A carriage on a ball rail is pulled to and fro over 450 mm by an air cylinder that has its own guide, and this part connects the two. The carriage ends at the top in a plate 15 mm thick, with two M5 threads 44 mm apart in its upper edge. Behind it, 58 mm from the plate's middle, the cylinder carries an acetal block: 40 mm along the stroke, 16 mm across, 12 mm high, with corners of 4 mm radius and its foot 2 mm below the plate's upper edge. The cylinder pushes with 94 N, at most 188 N. Along the stroke the play should be about 0.1 mm, but the two guides are never quite parallel and need 2 mm of freedom each way across the stroke, and up and down. It runs indoors at 500 mm/s; five are made a year.

A rigid link would force two guides to agree, and the ball rail would pay for it. So the link only surrounds the block: a window of 40.1 × 20 mm gives 0.1 mm of play along the stroke and 2 mm each way across it. The plate is 6 mm thick and lies on the carriage's edge, so the 12 mm block stands out 2 mm below it and 4 mm above, free to float.

It is a flat 60 × 85.5 mm plate of 6061, milled in one setting. About 10 mm of metal is left beside and behind the window. If one side strip took all 188 N, its bending stress would be 188 × 10/99 = 19 MPa. The block's flat presses on 8 × 6 mm with 4 MPa, which acetal carries.

The push also tries to twist the link on the carriage: 188 × 58/44 = 250 N at each M5 screw.

CAD program (CadQuery, mm):

```python
"""Drive link. Its origin lies over the carriage plate; its window takes the drive block."""

import cadquery as cq

CLEAR = {3: 3.4, 4: 4.5, 5: 5.5, 6: 6.6, 8: 9}  # ISO 273 medium
GRID = 45
HALF = GRID / 2
GANTRY_Y = 622.5
BEAM_FACE = GANTRY_Y - HALF
BLOCK_H = 28
CARRIAGE_T = 15
LINK_T = 6
LINK_W = 60
LINK_PITCH = 44
DRIVE_BLOCK, DRIVE_BLOCK_R, DRIVE_PLAY, DRIVE_FLOAT = (40, 16, 12), 4, 0.1, 2  # the block drives along the stroke only, and floats across it and upright
CARRIAGE_Y = BEAM_FACE - BLOCK_H - CARRIAGE_T
ABSORBER_Y = GANTRY_Y - CARRIAGE_Y - CARRIAGE_T / 2

window = (
    cq.Workplane("XY", origin=(0, ABSORBER_Y, 0))
    .rect(DRIVE_BLOCK[0] + DRIVE_PLAY, DRIVE_BLOCK[1] + 2 * DRIVE_FLOAT)
    .extrude(LINK_T)
    .edges("|Z")
    .fillet(DRIVE_BLOCK_R)
)

link = (
    cq.Workplane("XY", origin=(0, -CARRIAGE_T / 2, 0))
    .box(
        LINK_W,
        CARRIAGE_T / 2 + ABSORBER_Y + DRIVE_BLOCK[1] / 2 + DRIVE_FLOAT + 10,
        LINK_T,
        centered=(True, False, False),
    )
    .edges("|Z")
    .fillet(5)
    .faces(">Z")
    .workplane(origin=(0, 0, 0))
    .rarray(LINK_PITCH, 1, 2, 1)
    .hole(CLEAR[5])
    .cut(window)
)

result = link
```
